- Job: hold a 20 mL liquid sample below its shoulder while a counter reads light through the side.
- The side must be clear and even from 5 to 40 mm above the base.
- Heights here are measured down from the rim. A screw cap fits the neck: wall 19.51 mm, thread crest 21.64 mm, each within 0.25; one right-hand start, pitch 3.175 mm, rounded, 24 degree flanks. The thread begins 0.56 to 1.19 mm down and runs 1 to 1.25 turns. The shoulder begins at 9.4 mm.
- A soft seal presses on the rim with up to 290 N, and the thread carries the same force. Flat land at least 1.27 mm wide; opening at least 12.27 mm, preferably wider for pipettes.
- Room: 28 mm across, 58.6 mm high. Mass at most 18 g.
- Meets water, ethanol, toluene and a 121 °C autoclave. Must not rock on a bench.
- 5 million a year.

Volume and mass together set the wall. At 28 mm across, a 2 mm wall leaves only about 19 mL below the shoulder. I take 27.5 mm tube with a 1.2 mm wall, which holds 21 mL and weighs about 15 g. Drawn tube is also even and seamless, as the counter needs.

The material is borosilicate 3.3, for its low expansion in the autoclave. It is shaped on a flame lathe and annealed, so all corners are round: 2.2 mm at the heel, 4.5 mm at the shoulder. The base is raised 0.5 mm in the middle, so the vial stands on a ring and cannot rock on a sagged centre.

A 15.6 mm bore gives pipettes room and leaves a 1.95 mm rim. After 0.3 mm edge radii the flat land is 1.35 mm. The thread has one full turn, and its ends curve into the wall on 6 mm radii, making 1.2 turns in all, starting about 1 mm down.

CAD program (CadQuery, mm):

```python
"""Vial. It stands on z = 0 with its rim up at VIAL_H; the brief's neck heights run down from that rim."""

import math
import cadquery as cq

BODY_D = 27.5
VIAL_H = 58.5
WALL = 1.2
HEEL_R = 2.2
PUNT_D, PUNT_TOP_D, PUNT_H, PUNT_R = 19, 6, 0.5, 20  # hollow base, on whose ring it stands
SHOULDER_SLOPE = 25
SHOULDER_R = 4.5
SHOULDER_WALL = 1.5  # measured along the axis
NECK_FILLET, THROAT_R = 0.8, 1.5
BORE_D = 15.6
RIM_R = 0.3  # fire-polished, with a flat sealing land between the two edges
PITCH = 3.175
NECK_T, NECK_E, NECK_H, NECK_S = 21.64, 19.51, 9.4, 1.1
CREST_R, ROOT_R, FLANK = 0.64, 0.4, 24
THREAD_TURNS = 1  # at full depth; it tapers out beyond both ends
THREAD_START = -45  # degrees from +x
THREAD_FOOT, THREAD_SINK = 0.3, 0.03  # how far the ridge's section, and its root radii, reach into the wall
RUNOUT_R, RUNOUT_ANGLE = 6, 62
SHOULDER_Z = VIAL_H - NECK_H


def tan(degrees):
    return math.tan(math.radians(degrees))


def section(corners):
    """A half section in the XZ plane, from corners (r, z) or (r, z, radius)."""
    points = [corner[:2] for corner in corners]
    sketch = cq.Sketch().polygon(points + points[:1])
    for r, z, radius in (corner for corner in corners if len(corner) == 3):
        sketch.vertices(cq.selectors.NearestToPointSelector((r, z, 0))).fillet(radius).reset()
    return cq.Workplane("XZ").placeSketch(sketch)


def shoulder_z(r):
    return SHOULDER_Z - (r - NECK_E / 2) * tan(SHOULDER_SLOPE)


def vial_base(z):
    return [(0, z + PUNT_H), (PUNT_TOP_D / 2, z + PUNT_H, PUNT_R), (PUNT_D / 2, z, PUNT_R)]


def vial_outside():
    """From the middle of the base to the rim."""
    body, neck = BODY_D / 2, NECK_E / 2
    return vial_base(0) + [
        (body, 0, HEEL_R),
        (body, shoulder_z(body), SHOULDER_R),
        (neck, SHOULDER_Z, NECK_FILLET),
        (neck, VIAL_H, RIM_R),
    ]


def vial_inside():
    """From the middle of the floor to the rim."""
    room, bore = BODY_D / 2 - WALL, BORE_D / 2
    return vial_base(WALL) + [
        (room, WALL, WALL),
        (room, shoulder_z(room) - SHOULDER_WALL, SHOULDER_R - WALL),
        (bore, shoulder_z(bore) - SHOULDER_WALL, THROAT_R),
        (bore, VIAL_H, RIM_R),
    ]


def half_width(depth):
    """Of a thread's ridge between its straight flanks, so far under its crest."""
    return (depth - CREST_R + CREST_R / math.sin(math.radians(FLANK))) * tan(FLANK)


def thread(wall, crest, turns, runout_r):
    """A round right-hand ridge between two radii that rises from +x at z = 0; both ends curve into the wall."""
    apex = crest + half_width(0) / tan(FLANK)
    foot, root = wall - THREAD_FOOT, wall - THREAD_SINK
    half = half_width(crest - root)
    flank = [(foot, half + ROOT_R), (root, half + ROOT_R), (root, half, ROOT_R)]
    tooth = section([(r, -z, *radius) for r, z, *radius in flank] + [(apex, 0, CREST_R)] + flank[::-1])
    helix = cq.Workplane(obj=cq.Wire.makeHelix(PITCH, PITCH * turns, wall))
    pivot = wall - runout_r
    start = tooth.revolve(RUNOUT_ANGLE, (pivot, 0, 0), (pivot, -1, 0))
    end = (
        tooth.revolve(RUNOUT_ANGLE, (pivot, 0, 0), (pivot, 1, 0))
        .rotate((0, 0, 0), (0, 0, 1), 360 * turns)
        .translate((0, 0, PITCH * turns))
    )
    return tooth.sweep(helix, isFrenet=True).add(start).add(end)


NECK_THREAD_Z = VIAL_H - NECK_S - half_width((NECK_T - NECK_E) / 2) - THREAD_TURNS * PITCH

wall = section(vial_outside() + vial_inside()[::-1])
ridge = (
    thread(NECK_E / 2, NECK_T / 2, THREAD_TURNS, RUNOUT_R)
    .rotate((0, 0, 0), (0, 0, 1), THREAD_START)
    .translate((0, 0, NECK_THREAD_Z))
)

result = wall.revolve(360, (0, 0, 0), (0, 1, 0)).union(ridge)
```
